One push on this button frees the lid of a laboratory heater, with one finger and no more than 15 N, once the clamp in the lid is wound up. It slides in an 8.7 mm hole in the lid's front.

Measure along the button's axis from the latch pin, which crosses 7.5 mm above it. The lid's outer face is about 7.7 mm forward; a flat on its inside, 12 mm wide, is 4.3 mm forward. Behind hangs a steel latch tongue with a 4.7 mm hole on the axis. At rest it leans 10° forward. To let go, it must be pushed upright, which puts its front face 1.6 mm behind the pin.

A coil spring, 4.8 mm inside, presses the tongue forward from a steel flange 8.5 mm behind the pin. It gives 8.6 N with the tongue upright, and the button should keep it in line. The flange can take the finger's excess push. Hands and 70% ethanol touch the button. Quantity: 1,500 a year.

The button slides in plastic and rubs on steel without grease, so I make it of acetal. Every surface is round, and it is turned from bar with no mould to pay for.

The 8.4 mm body has 0.15 mm of play all round. Its shoulder meets the leaning tongue 0.4 mm ahead of the pin and has to reach 1.6 mm behind it: a stroke of 2.0 mm. The spring pushes 7.5 mm below the pin, but the shoulder's lower edge pushes 11.7 mm below it, so the finger needs 8.6 × 7.5 / 11.7 = 5.5 N plus some friction. With the clamp still down, the tongue holds some 60 N, and its friction takes the push well past 15 N.

A 4 mm stem passes through the tongue and the spring, and keeps the spring in line. It is 6.9 mm long, so it lands on the flange just as the tongue is upright. A hard push then goes into the flange instead of bending the tongue.

The body fits through the hole from the front, so something must keep it from coming out again. A groove 0.8 mm wide takes an E-clip that bears on the lid's inside flat. Pressed fully, the button still stands about 2.5 mm proud.

CAD program (OpenSCAD, mm):

```openscad
// Release button. z = 0 is the shoulder that meets the tongue; +z runs out toward the finger.
// PIVOT is the latch pin; it and the other places are in the lid's frame, x forward and z up.

$fn = 96;

PIVOT = [27.8, 0, 19];
RELEASE = 10;
TONGUE_R = 1.6;
BRACKET_X = [17.8, 30.8];
BRACKET_T = 1.5;
SPRING_X = BRACKET_X[0] + BRACKET_T;
BUTTON_D = 8.4;
BUTTON_Z = 11.5;
BUTTON_L = 11.8;
STEM_D = 4;
CLIP = [6, 12, 0.7];  // DIN 6799, which bears on a flat inside the lid
CLIP_SEAT = 32.1;
BUTTON_X = PIVOT[0] - TONGUE_R / cos(RELEASE) + (PIVOT[2] - BUTTON_Z + BUTTON_D / 2) * tan(RELEASE);
BUTTON_TRAVEL = BUTTON_X - PIVOT[0] + TONGUE_R;
STEM_L = BUTTON_X - BUTTON_TRAVEL - SPRING_X;
GROOVE = [CLIP_SEAT - BUTTON_X - 0.8, CLIP_SEAT - BUTTON_X];

r = BUTTON_D / 2;
stem = STEM_D / 2;
neck = CLIP[0] / 2;
corner = 0.5;

// Points of a rounded outer corner at (r, z), from the side to the top
function rounded(r, z, corner) =
    [for (i = [0:24]) let (a = i * 90 / 24)
        [r - corner + corner * cos(a), z - corner + corner * sin(a)]];

rotate_extrude()
    polygon(concat(
        [
            [0, -STEM_L], [stem, -STEM_L], [stem, 0], [r, 0],
            [r, GROOVE[0]], [neck, GROOVE[0]], [neck, GROOVE[1]], [r, GROOVE[1]]
        ],
        rounded(r, BUTTON_L, corner),
        [[0, BUTTON_L]]
    ));
```
